Seal between a sheet-steel door and the lip of an outdoor box, IP65, -20 to 40 °C. We need 4,000 a year.

The seal is fixed to the door's flat inner face and presses on a lip 6.5 wide. The middle of the lip's flat follows a rectangle 199 x 219, which is the datum line. With the door locked, the gap between door and lip is 4.24. Play and bending change it by a few tenths, so aim for 30 to 40% squeeze. Hinge barrels leave 6.3 outside the line on one side.

A single cam closes the door, and the thin door bends if pushed hard. Keep the total push below 100 N. The shop has no machine that lays a seal directly on the door.

A low push over a long seal calls for soft foam. I take polyurethane, foamed as a closed ring in a flat-lidded mould and glued to the door.

The bead is 6.7 mm high. In the 4.24 mm gap it is squeezed by (6.7 - 4.24)/6.7 = 37%. At about 17 kPa, over a 6.5 mm lip and 822 mm of length, it pushes back with 91 N, inside the limit.

It is 11 mm wide, so it reaches 5.5 mm outside the line and clears the hinge barrels. The flat base gives the glue its full width. The round crown puts the highest point on the middle of the lip, so a small sideways error still seals. The corners run round at 8 mm radius, which keeps the section whole where a sharp mitre would need a joint.

The model, in CadQuery:

```python
"""Gasket. A soft foam bead, drawn free; the lip squeezes it by a good third, with 17 kPa and about 90 N."""

import cadquery as cq

WIDTH = 230
HEIGHT = 250
SHEET, BEND_R = 0.76, 0.8  # stock gauge for 0.8 sheet
CORNER = SHEET + BEND_R
FRAME = 19.5
LIP_W = 6.5
GASKET_W, GASKET_H, GASKET_R = 11, 6.7, 8

# Moulded and glued on instead of foamed in place
inset = 2 * FRAME - LIP_W - CORNER  # the crest runs along the middle of the lip's flat
x = (WIDTH - inset) / 2
y = (HEIGHT - inset) / 2
track = (
    cq.Workplane("XY")
    .moveTo(x, GASKET_R - y)
    .lineTo(x, y - GASKET_R)
    .tangentArcPoint((-GASKET_R, GASKET_R))
    .lineTo(GASKET_R - x, y)
    .tangentArcPoint((-GASKET_R, -GASKET_R))
    .lineTo(-x, GASKET_R - y)
    .tangentArcPoint((GASKET_R, -GASKET_R))
    .lineTo(x - GASKET_R, -y)
    .tangentArcPoint((GASKET_R, GASKET_R))
    .close()
)
gasket = (
    cq.Workplane("XZ", origin=(x, GASKET_R - y, 0))
    .moveTo(-GASKET_W / 2, 0)
    .lineTo(GASKET_W / 2, 0)
    .lineTo(GASKET_W / 2, GASKET_H - GASKET_W / 2)
    .threePointArc((0, GASKET_H), (-GASKET_W / 2, GASKET_H - GASKET_W / 2))
    .close()
    .sweep(track)
)

result = gasket
```
